Needed: a cover for the motor's terminals on a toy quadcopter's rotor pod. It also stops the 4.9 g motor from leaving its seat in a 1.5 m drop.

Datum: motor axis at the motor's lower face. X points outward to the rotor; sizes in mm.

- Motor: 8.5 across, top at Z 20. Two tags, 0.8 across in Y, rise to Z 21.6 at Y ±1.9, with a 0.6 lead soldered to each.
- Pod housing, open at the top, rim at Z 12: a round barrel 11.2 across on the motor axis, running tangentially into a box 9.4 wide that ends at X −16.4. These are sizes at Z 0; the walls lean in by 0.6° going up. The leads come up through the box.
- Fixing: a post at X −9.2, top at Z 17, with a 1.35 hole 5.8 deep for one 1.7 × 6 screw.
- The rotor axis is at X 11.6; its blades pass above Z 27.
- It comes off for motor changes.
- 200,000 pieces a year.

The cover follows the housing's outline, so pod and cap read as one body. It is a thin ABS cup with 1 mm walls, injection moulded on a straight pull.

It must seat in one place only. A cup round the screw rests on the post at Z 17, and the cap's lower edge stops 0.2 mm above the housing's rim. The screw therefore pulls the cap down on the post and not on a thin wall. The cup's floor is 1 mm thick, which leaves 5 mm of screw in the 5.8 mm hole.

The flat roof is at Z 24, above the tags and about 3 mm below the blades. Toward the arm it steps down to a ramp over the box.

A rib 1.2 mm thick hangs from the roof between the tags, 0.9 mm from each. It ends 0.3 mm above the can. It doesn't load the motor in normal use, but catches it in a fall before it can climb out of its seat.

The part in CadQuery (millimetres):

```python
"""Motor cap. X counts outward from the rotor axis and Z up from the floor the toy stands on; the brief's datum is at X -11.58, Z 22 here."""

import math
import cadquery as cq

ARM = 114  # centre to rotor axis
WALL = 1
DRAFT = 0.6
PLAY, GAP = 0.1, 0.2  # added to GAP between rib and motor; between moulded faces that are not to meet
CLEAR_D = 1.9
WELL_D = 3.7
BOOM_FROM = 11
BOOM_LONG = 75
MODULE = 0.3
PINION_TEETH = 11
GEAR_TEETH = 66
MOTOR_X = -MODULE * (PINION_TEETH + GEAR_TEETH) / 2 - 0.03  # eased, so that the mesh runs with its centres 0.1 off either way
MOTOR_D = 8.5
MOTOR_LONG = 20
DECK = 22
SEAM = 34
BOX_X = BOOM_FROM + BOOM_LONG - ARM
BOX_WIDE = 9.4
BARREL_D = 11.2
POD_SCREW_X = -20.8
CAP_SEAT = 39
CAP_LOW, CAP_KNEE, CAP_TOP, CAP_WALL = 38, (-18.4, 43.5), 46, 1


def peg(d, z0, z1, at=(0, 0), angle=DRAFT):
    """A round boss or hole, d across at z0, that narrows toward z1 by the draft angle."""
    return cq.Workplane("XY", origin=(*at, z0)).circle(d / 2).extrude(z1 - z0, taper=angle)


def teardrop(plane, radius, x, corner):
    """A circle at x on the X axis, with tangents back to the corner and its mirror image."""
    dx, dy = corner[0] - x, corner[1]
    angle = math.atan2(dy, dx) - math.acos(radius / math.hypot(dx, dy))
    touch = (x + radius * math.cos(angle), radius * math.sin(angle))
    return (
        plane.moveTo(touch[0], -touch[1])
        .threePointArc((x + radius, 0), touch)
        .lineTo(*corner)
        .lineTo(corner[0], -corner[1])
        .close()
    )


def housing_plan(inset):
    """The box and the motor barrel, seen from above."""
    plane = cq.Workplane("XY", origin=(0, 0, DECK))
    return teardrop(plane, BARREL_D / 2 - inset, MOTOR_X, (BOX_X + inset, BOX_WIDE / 2 - inset))


def cap_body(inset):
    """The motor cap's outside or, inset, the room under it: a ramp over the box, a step, and a flat roof over the motor."""
    (knee_x, knee_z), low = CAP_KNEE, SEAM + GAP
    rise = (knee_z - CAP_LOW) / (knee_x - BOX_X)

    def ramp(x):
        return x, CAP_LOW + (x - BOX_X) * rise - inset * math.hypot(1, rise)

    side = [
        (BOX_X - 1, low),
        (0, low),
        (0, CAP_TOP - inset),
        (knee_x + inset + 0.3, CAP_TOP - inset),
        ramp(knee_x + inset),
        ramp(BOX_X - 1),
    ]
    slab = cq.Workplane("XZ").polyline(side).close().extrude(BARREL_D, both=True)
    return housing_plan(inset).extrude(CAP_TOP + 1 - DECK, taper=DRAFT).intersect(slab)


def cap_inside():
    """The cup under the cap's screw, and the rib that keeps the motor down."""
    rib = (
        cq.Workplane("XY", origin=(MOTOR_X, 0, CAP_TOP))
        .rect(MOTOR_D / 2, CAP_WALL + 0.2)
        .extrude(DECK + MOTOR_LONG + GAP + PLAY - CAP_TOP, taper=DRAFT)
    )
    cup = peg(WELL_D + 2 * CAP_WALL, CAP_SEAT, CAP_TOP, (POD_SCREW_X, 0), -DRAFT)
    return cup.union(rib).intersect(cap_body(CAP_WALL / 2))


result = (
    cap_body(0)
    .cut(cap_body(CAP_WALL))
    .union(cap_inside())
    .cut(peg(WELL_D, CAP_SEAT + WALL, CAP_TOP, (POD_SCREW_X, 0), -DRAFT))
    .cut(peg(CLEAR_D, CAP_SEAT, CAP_TOP, (POD_SCREW_X, 0), 0))
)
```
